The owner of a robot vacuum takes this frame off by hand, weekly, to lift out the brush roller. Datum: robot centre on the floor; x right, y ahead, z up.

The roller is 38 in diameter, on y -38.5, z 22, from x -86.7 to 81.3. Its chamber spans x -91.4 to 86. The frame closes against the deck's flange, underside z 16, 2 thick, which ends at x 88; right of that the roller's gear case hangs down to z 12. At x ±55 the flange has slots 13 wide with their front edge at y -14.9. Behind y -66.4 it is open from x ±28.8 to ±46.7, with free room above up to z 26. Catch ledges face inward at x ±36.9, top z 13, y -74.8 to -64.9. The roller's bearing block needs support at z 15, x -98 to -91.6.

Two 1.2 wires cross the opening at x -31.7 and 26.3, with legs at y -18.6 and -57.8. A soft lip is moulded along its rear edge. The surrounding cover leaves x ±104.5, y -75.6 to -14.2. On a hard floor the deck tilts down 3.5° about y 20, z 18, and the frame must not touch. Sills push up with 20 N. 150,000 a year.

Weekly removal without tools means snap latches that survive years of flexing, in a part that slides over sills.

ABS, injection moulded, is tough and springy enough. The frame is 208 × 60 mm with a 2 mm sole, 1.6 at the ends. Its underside slopes from 9.5 mm at front and rear to 7.5 at the middle, so a sill meets a ramp; tilted down, the sole still clears a hard floor by 3 mm. The opening is 177 × 35.5 mm; ribs at its rear and ends seal the chamber together with the front wall, and another holds up the bearing block. Under that block the left rib is open for 15 mm, so dust can gather in the frame's closed left end; the rib should run on there, up to z 14.9, just under the block.

Two hooks at the front reach 1.5 mm over the flange and go in first; the frame then swings shut. At the rear, two latches lap their ledges by 1.2 mm. A straight leg, 1.7 thick and 10.7 long, would strain 1.5 × 1.7 × 1.2 / 10.7² = 2.7%, too much for repeated use. Each latch therefore rises, turns over and comes down again, which more than doubles the length that bends.

Latches stand over openings and hooks reach past the front edge, so two mould halves suffice.

The part in build123d (millimetres):

```python
"""Brush guard."""

from build123d import *

WALL = 2.0
THIN = 1.8  # side walls and ribs
DRAFT = 0.75
SHUT = 3.6  # degrees of lean on an edge that the mould's halves shut along
SMALL_FILLET = 0.9
PLAY = 0.3  # between mouldings that move
ROLLER_X = -2.7
ROLLER_Y = -38.5
ROLLER_Z = 22
ROLLER_D = 38
GUARD_X, GUARD_FRONT, GUARD_REAR = 104, -15.2, -75.2
MOUTH_LEFT, MOUTH_RIGHT, MOUTH_FRONT, MOUTH_REAR = -91.4, 86, -20.5, -56
GUARD_SOLE = [(GUARD_REAR, 9.5), (-54, 7.5), (-39, 7.5), (GUARD_FRONT, 9.5)]
GUARD_DIMPLES, DIMPLE_Y, DIMPLE = (18, 78), -67.7, (6, 4)
WIRE_GAP, WIRE_D, WIRE_LEGS = 58, 1.2, (-18.6, -57.8)
LATCH_POCKET, LATCH_FRONT, LATCH_X, HOOK_X = (31, 48.5), -64.6, 35.5, 55
DECK_RIM, CHAMBER_R, LATCH_ROOT = 16, 19.8, 23.2
LATCH_T, LATCH_LAP, HOOK_LAP = 1.7, 1.2, 1.5
BLOCK, BLOCK_X = 14, (-98, -91.6)  # the roller's bearing block
SIDE, REAR = Plane.YZ, Plane.XZ  # sketch planes; an offset on REAR is a distance behind the centre
CUT, KEEP = Mode.SUBTRACT, Mode.INTERSECT
OUTSIDE, INSIDE = 1, -1


def outline(points, r=0):
    with BuildSketch() as sketch:
        Polygon(*points, align=None)
        if r:
            fillet(sketch.vertices(), r)
    return sketch.sketch


def rect(x0, x1, y0, y1, r=0):
    return outline([(x0, y0), (x1, y0), (x1, y1), (x0, y1)], r)


def pad(at, size, r=0):
    return rect(at[0] - size[0] / 2, at[0] + size[0] / 2, at[1] - size[1] / 2, at[1] + size[1] / 2, r)


def discs(d, *centres):
    with BuildSketch() as sketch:
        with Locations(*(centres or [(0, 0)])):
            Circle(d / 2)
    return sketch.sketch


def merged(sketches):
    first, *rest = sketches
    return first + rest if rest else first


def paired(sketch):
    """The sketch and its mirror image on the left."""
    with BuildSketch() as pair:
        add(sketch)
        mirror(about=Plane.YZ)
    return pair.sketch


def straight(sketch, start, end, on=Plane.XY, mode=Mode.ADD):
    extrude(on.offset(start) * sketch, abs(end - start), dir=on.z_dir * (1 if end > start else -1), mode=mode)


def drafted(sketch, start, end, angle=DRAFT, on=Plane.XY, mode=Mode.ADD, r=0):
    """Extrudes a sketch from start, where it has its size, to end; it narrows on the way by the draft. r rounds all edges but those at start."""
    root = Plane(on.offset(start).origin, z_dir=on.z_dir * (1 if end > start else -1))
    prisms = [extrude(on.offset(start) * face, abs(end - start), dir=root.z_dir, mode=Mode.PRIVATE).solid() for face in sketch.faces()]
    prisms = [prism.draft([f for f in prism.faces() if abs(f.normal_at().dot(root.z_dir)) < 0.5], root, angle) for prism in prisms]
    if r:
        prisms = [prism.fillet(r, [edge for edge in corners(prism, OUTSIDE) if abs(root.to_local_coords(edge @ 0.5).Z) > 0.01]) for prism in prisms]
    add(prisms, mode=mode)


def corners(part, sense=INSIDE, longer=0):
    """The edges at which faces meet in an inside or an outside corner."""
    sides = {}
    for face in part.faces():
        for edge in face.edges():
            sides.setdefault(edge, []).append((face.normal_at(edge @ 0.5), edge % 0.5))
    return ShapeList(edge for edge, ((normal, along), *other) in sides.items() if other and edge.length > longer and sense * normal.cross(other[0][0]).dot(along) > 0.5)


def between(edges, low, high):
    """Those edges whose middle lies between two heights."""
    return edges.filter_by(lambda edge: low < (edge @ 0.5).Z < high)


def holes(d, centres, start, end, on=Plane.XY):
    straight(discs(d, *centres), start, end, on, CUT)


ROLLER_AXIS = (ROLLER_Y, ROLLER_Z)
CHAMBER_ENDS = (MOUTH_LEFT, MOUTH_RIGHT)


def under_sole(rise, r=0):
    """The side view of all that lies under the guard's sole, raised by rise."""
    (y0, z0), *_, (y1, z1) = GUARD_SOLE
    return outline([(y0 - 1, 0), (y0 - 1, z0 + rise + 0.1), *[(y, z + rise) for y, z in GUARD_SOLE[1:-1]], (y1 + 1, z1 + rise + 0.1), (y1 + 1, 0)], r)


WIRE_POINTS = [(ROLLER_X + side * WIRE_GAP / 2, y) for side in (1, -1) for y in WIRE_LEGS]
WIRE_PATH = [(WIRE_LEGS[0], 9.9), (WIRE_LEGS[0], 16), (-31, 7.7), (-47, 7.7), (WIRE_LEGS[1], 15.6), (WIRE_LEGS[1], 9.3)]

inner, outer = LATCH_POCKET
left, right = CHAMBER_ENDS
pockets = lambda grow: paired(rect(inner - grow, outer + grow, -80, LATCH_FRONT + grow))
face, barb, root = LATCH_X + LATCH_T / 2, LATCH_X + 1.4 + LATCH_LAP, LATCH_ROOT + 0.1
latch = [(inner - LATCH_T, DECK_RIM), (inner - LATCH_T + 0.1, 24), (inner - 0.6, root + LATCH_T), (face - 1.2, root + LATCH_T), (face - 0.2, 24), (face, 17.2), (barb, 13.9), (barb, 13.3),
         (face, 13.05), (face - 0.1, 9), (face - LATCH_T + 0.1, 9), (face - LATCH_T - 0.1, root), (inner + 0.1, root), (inner, DECK_RIM)]
hook = [(0, 0), (0.05, WALL + 0.1), (PLAY + HOOK_LAP, WALL + 0.1), (PLAY + HOOK_LAP, WALL + 1.3), (0.2, WALL + 2.2), (-1.4, WALL + 2.2), (-1.6, 0)]
with BuildPart() as guard:
    drafted(rect(-GUARD_X, GUARD_X, GUARD_REAR, GUARD_FRONT) - pockets(0), DECK_RIM, 4)
    straight(under_sole(0), -110, 110, SIDE, CUT)
    for x0, x1 in ((-110, left - 0.6), (right + 0.6, 110)):  # the ends stand back a little
        straight(under_sole(0.4), x0, x1, SIDE, CUT)
    with BuildPart(mode=CUT) as inside:  # less the ribs that seal the chamber
        drafted(rect(-GUARD_X + THIN, GUARD_X - THIN, GUARD_REAR + THIN, GUARD_FRONT - THIN) - pockets(THIN), DECK_RIM, 4)
        straight(under_sole(WALL, 2.5), -110, 110, SIDE, CUT)
        seal = rect(left - THIN, right + THIN, ROLLER_Y - CHAMBER_R - THIN - 0.2, -10) - rect(left - 0.2, right + 0.2, ROLLER_Y - CHAMBER_R - 0.2, 0)
        drafted(seal - rect(-100, 0, ROLLER_Y - BLOCK / 2 - 0.5, ROLLER_Y + BLOCK / 2 + 0.5), 4, DECK_RIM, 0.55, mode=CUT)
        fillet(between(corners(inside.part, OUTSIDE), 0, 12), SMALL_FILLET)
        drafted(rect(BLOCK_X[0], left - 0.2, ROLLER_Y - 1.2, ROLLER_Y + 1.2), 4, ROLLER_Z - BLOCK / 2 - 0.1, mode=CUT)  # bears the bearing block
    straight(rect(left, right, MOUTH_REAR, MOUTH_FRONT), 4, DECK_RIM, mode=CUT)
    straight(discs(ROLLER_D + 0.8, ROLLER_AXIS) & rect(-24, -19, 5, 14), left + 0.5, right - 0.5, SIDE, CUT)
    with BuildPart(mode=CUT):  # four shallow dimples in the rear band
        drafted(paired(merged(pad((x, DIMPLE_Y), DIMPLE) for x in GUARD_DIMPLES)), 4, DECK_RIM)
        straight(under_sole(0.4), -110, 110, SIDE, KEEP)
    for x, y in WIRE_POINTS:  # sockets for the wires
        foot = WIRE_PATH[0 if y > ROLLER_Y else -1][1]
        drafted(pad((x, y + (0.4 if y > ROLLER_Y else -0.4)), (3.6, 3.6)), foot, foot + 2.6)
        holes(WIRE_D + 0.1, [(x, y)], foot, DECK_RIM)
    with BuildPart():  # the two spring latches
        straight(paired(outline(latch)), -LATCH_FRONT, -GUARD_REAR, REAR)
        drafted(rect(-50, 50, GUARD_REAR + 0.9, LATCH_FRONT - 2.1), 7, 26, SHUT, mode=KEEP)
    for side in (1, -1):  # the hooks at the front go in first, and the guard swings shut about them
        straight(outline([(GUARD_FRONT + y, DECK_RIM + z) for y, z in hook]), side * (HOOK_X - 6), side * (HOOK_X + 6), SIDE)

result = guard.part
```
